A slider on an upright guide steadies the upper end of a swinging link. Design the link's end of that hinge. Datum: the hinge axis, which points toward the user.

- The slider's tongue is 10 mm thick and 16 mm high, centred on the datum, with a round end and an 8 mm bush. The slider's body begins 24.5 mm from the hinge.
- The link hangs below and leans up to 22° toward the slider and 42° away from it.
- The link ends in a 12.7 mm steel rod parallel to the hinge axis and 30 mm from it. It comes from the user's side and is joined for good.
- The hinge screw is an ISO 7379 shoulder screw, 8 x 16 with M6, fitted from the user's side.
- Side load 40 N. Two per machine, 20 machines a year.

With only 40 N to carry, fit and swing shape this part. I mill it from S355 flat bar, since the rod is welded in: 18 mm wide, with round ends about the hinge and the rod.

The slot is 10.4 mm wide, leaving the tongue 0.2 mm on each side. It reaches 17 mm below the hinge axis. At 22° toward the slider, the slot's corner still clears the tongue's underside by about 4 mm.

The cheeks differ because of the screw. The front one is 5.5 mm thick and reamed 8 mm for the shoulder. The rear one is 11.3 mm thick and tapped M6, so the 11 mm thread stays inside it. The shoulder seats on the rear cheek, and its head stays 0.1 mm off the front one, so tightening cannot pinch the hinge.

The rod passes through the full 27.2 mm thickness. Both screw holes are made in line after welding, which would otherwise pull them askew.

The part in OpenSCAD (millimetres):

```openscad
// Fork.

$fn = 96;

SOCKET = 12.8;  // takes a rod
EDGE = 0.5;  // lead-in chamfers
END_PLAY = 0.1;
HINGE_D = 8;
HINGE_L = 16;
THREAD = 6;
FORK_L = 30;
FORK_W = 18;
FORK_REAR = -16.5;
FORK_GAP = 10.4;
FORK_THROAT = 17;
FORK_FRONT = HINGE_L - FORK_GAP / 2 - END_PLAY;
eps = 0.01;

module fork_outline() {
    hull()
        for (x = [-FORK_L, 0])
            translate([x, 0])
                circle(d = FORK_W);
}

module through_hole(d) {
    translate([0, 0, FORK_REAR - 1])
        cylinder(d = d, h = FORK_FRONT - FORK_REAR + 2);
}

module fork_holes() {
    // rod
    translate([-FORK_L, 0, 0])
        through_hole(SOCKET);

    // thread
    through_hole(THREAD);

    // shoulder
    cylinder(d = HINGE_D, h = FORK_FRONT + eps);
    translate([0, 0, FORK_FRONT - HINGE_D / 2 - EDGE])
        cylinder(r1 = 0, r2 = HINGE_D / 2 + EDGE + eps, h = HINGE_D / 2 + EDGE + eps);
}

module fork() {
    difference() {
        translate([0, 0, FORK_REAR])
            linear_extrude(FORK_FRONT - FORK_REAR)
                fork_outline();
        translate([-FORK_THROAT, -FORK_W / 2 - 1, -FORK_GAP / 2])
            cube([FORK_L, FORK_W + 2, FORK_GAP]);
        fork_holes();
    }
}

fork();
```
